This part closes the top of a tap's brushed 304 column and carries the swinging spout; heights run from the column's finished top, z = 0. The column is 40 mm square tube with 8.5 mm corners and a 1.5 mm wall, cut off at z = -1, with a 4.5 mm hole in its back at z = -18 for an M4 dog-point screw that keeps the spout in. The spout's 23.4 mm journal reaches down to z = -27 with 23.8 mm guide rings at -4.5 and -23.5 and two O-rings (21.2 mm groove, 1.8 mm cord) between them; its 27 mm collar rests at z = 0 on a 1.5 mm washer of 27 mm, and a hose sleeve with a 23 mm lip, 1.2 mm thick, must be trapped below the journal while an 11.5 mm hose end passes. The worst load tips the spout with 19.3 N·m, about 1 kN at each ring; splashes get in, nothing may reach below z = -40, and 50,000 are needed a year.

It has to be welded to a 304 column and polished out with it, so it is 304 too. Investment casting gives the square cap and round socket in one piece; the swivel faces are then bored and the screw hole tapped M4.

A 1 mm lip covers the tube's end and brings the top to z = 0. Below it, a 36.7 mm square plug locates in the 37 mm inside. The socket is 29 mm outside and 24 mm inside, which leaves the guide rings 0.2 mm of play and squeezes the O-rings by 0.4 mm, or 22 percent. The lower ring's 1 kN acts 20 mm below the plate and bends the socket at about 16 MPa.

A 27.3 mm recess, 1.5 mm deep, holds the washer, and a chamfer below it leads the O-rings in. The floor at z = -28.8 leaves 1.8 mm under the journal for the sleeve's lip; its 20.5 mm hole passes the hose. A pad at the back gives the screw a longer thread.

The part in CadQuery (millimetres):

```python
"""Top socket."""

import math

import cadquery as cq

COLUMN = 40
COLUMN_R = 8.5
COLUMN_WALL = 1.5
CAP_LIP = 1  # the socket bears on the tube's end with a lip, whose weld is polished out
TUBE_GAP = 0.15
SPOUT_D = 27
SOCKET_L, SOCKET_D, SOCKET_BORE, SOCKET_PLATE, SOCKET_FLOOR, SOCKET_HOLE, THRUST_T = 30.5, 29, 24, 3.5, 28.8, 20.5, 1.5
KEEPER_Z = -18
KEEPER_D = 4


def spin(outline):
    """Revolves an outline of (diameter, z) about Z."""
    points = [(d / 2, z) for d, z in outline]
    return cq.Workplane("XZ").polyline(points).close().revolve(360, (0, 0, 0), (0, 1, 0))


def make_cap(z0, z1):
    """What fills the column's inside."""
    size = COLUMN - 2 * (COLUMN_WALL + TUBE_GAP)
    return (
        cq.Workplane("XY", origin=(0, 0, z0))
        .box(size, size, z1 - z0, centered=(True, True, False))
        .edges("|Z")
        .fillet(COLUMN_R - COLUMN_WALL)
    )


def make_lip(z0, z1):
    """What covers the column's end."""
    return (
        cq.Workplane("XY", origin=(0, 0, z0))
        .box(COLUMN, COLUMN, z1 - z0, centered=(True, True, False))
        .edges("|Z")
        .fillet(COLUMN_R)
    )


def make_socket_blank():
    r = SOCKET_D / 2
    x = KEEPER_D + 0.5
    y = COLUMN / 2 - COLUMN_WALL - TUBE_GAP
    y_root = math.sqrt(r**2 - x**2)  # where the keeper's boss leaves the round
    barrel = (
        cq.Workplane("XY")
        .moveTo(x, y_root)
        .threePointArc((0, -r), (-x, y_root))
        .lineTo(-x, y)
        .lineTo(x, y)
        .close()
        .extrude(-SOCKET_L)
    )
    # the inner corners: boss to round, and both to the plate
    return (
        make_cap(-SOCKET_PLATE, 0)
        .union(barrel)
        .edges(cq.selectors.BoxSelector((-r, -r, 1 - SOCKET_L), (r, y - 1, -1)))
        .fillet(0.8)
        .union(make_lip(-CAP_LIP, 0))
    )


SOCKET_INSIDE = [(SPOUT_D + 0.3, 0), (SPOUT_D + 0.3, -THRUST_T), (SOCKET_BORE + 1.1, -THRUST_T),
                 (SOCKET_BORE, -THRUST_T - 1.5), (SOCKET_BORE, -SOCKET_FLOOR), (SOCKET_HOLE, -SOCKET_FLOOR), (SOCKET_HOLE, -SOCKET_L)]

keeper_hole = cq.Workplane("XZ", origin=(0, COLUMN / 2, KEEPER_Z)).circle(KEEPER_D / 2).extrude(COLUMN / 2)

socket = (
    make_socket_blank()
    .cut(spin([(0, 0), *SOCKET_INSIDE, (0, -SOCKET_L)]))
    .cut(keeper_hole)
)

result = socket
```
